The drive wheel of a robotic mower is an open, ribbed moulding on its inner side, and cut grass would pack into it; this part closes the ribs from the rim in to about 50 mm radius. Taking the plane of the rib ends as zero and counting toward the mower, the rim's bore is 180 mm across and ends at 9.5 mm, the tyre's side is at 11 mm, and four bosses for 2.9 mm screws end at zero on a 60 mm radius, at 15 degrees and every quarter turn from there. The drive's housing, 57 mm across, stays still in the middle while the wheel turns at 45 rpm through wet grass, grit and hose water. Yearly need: 40,000.

Nothing loads this cover but grass and the odd stone, so a thin moulding will do. I use glass-filled polypropylene, which stays stiff and doesn't swell in wet grass.

The wall is 2.4 mm. From 49 to 70 mm radius it lies flat on the rib ends, where the four screws clamp it. Further out it steps toward the mower by 7 mm, and a rim at its edge runs back to the ribs. That channel stiffens the ring between the screws, and brings its face flush with the end of the wheel's rim, 1.5 mm inside the tyre's side.

The outside is 178.4 mm across, which leaves about 0.8 mm all round in the bore, so it drops in without fitting. A lip 8 mm high borders the 98 mm opening, well clear of the drive's housing.

The part in OpenSCAD (millimetres):

```openscad
// Wheel dish.

$fn = 96;
eps = 0.01;

RIB_ROUND = 0.8;
WHEEL_RIB_Z = -14;
DISH_T = 2.4;
DISH_SCREWS = [for (k = [0:3]) polar(60, 15 + 90 * k)];

function polar(r, angle) = [r * cos(angle), r * sin(angle)];
function unit(v) = v / norm(v);
function point(corner) = [corner[0], corner[1]];

// The arc of the given radius in the corner at here, between the directions back and on.
function arc(here, back, on, radius) =
    let (
        half = acos(back * on) / 2,
        inward = unit(back + on),
        centre = here + inward * radius / sin(half),
        middle = atan2(-inward[1], -inward[0]),
        sweep = (180 - 2 * half) * sign(cross(on, back)),
        steps = ceil(abs(sweep) / 7.5)
    )
    [for (j = [0:steps]) centre + polar(radius, middle + sweep * (j / steps - 0.5))];

// A closed outline through corners (u, v) or (u, v, radius).
function outline(corners) =
    let (count = len(corners))
    [for (i = [0:count - 1])
        let (
            here = point(corners[i]),
            back = unit(point(corners[(i + count - 1) % count]) - here),
            on = unit(point(corners[(i + 1) % count]) - here)
        )
        each len(corners[i]) > 2 ? arc(here, back, on, corners[i][2]) : [here]];

// A round post of diameter d from start to end.
module post(d, start, end, at = [0, 0]) {
    translate([at[0], at[1], start])
        cylinder(d = d, h = end - start);
}

// A section (r, z) revolved about an upright axis.
module turned(corners) {
    rotate_extrude($fn = 180)
        polygon(outline(corners));
}

// Closes the wheel's inner side against grass. z runs along the axle from the tyre's middle,
// away from the mower; the rib ends lie at z = -14.
module wheel_dish() {
    back = WHEEL_RIB_Z;
    floor_z = WHEEL_RIB_Z - DISH_T;
    face = -23.5;

    difference() {
        turned([
            [89.2, back], [89, face, 1], [76, face, 3], [69, floor_z, 3],
            [51.5, floor_z, RIB_ROUND], [51.3, -22, 0.8], [49.2, -22, 0.8], [49, back],
            [70, back, 5], [77, face + DISH_T, 1], [86.8, face + DISH_T, 1], [87, back]
        ]);
        for (p = DISH_SCREWS)
            post(3.3, floor_z - eps, back + eps, at = p);
    }
}

wheel_dish();
```
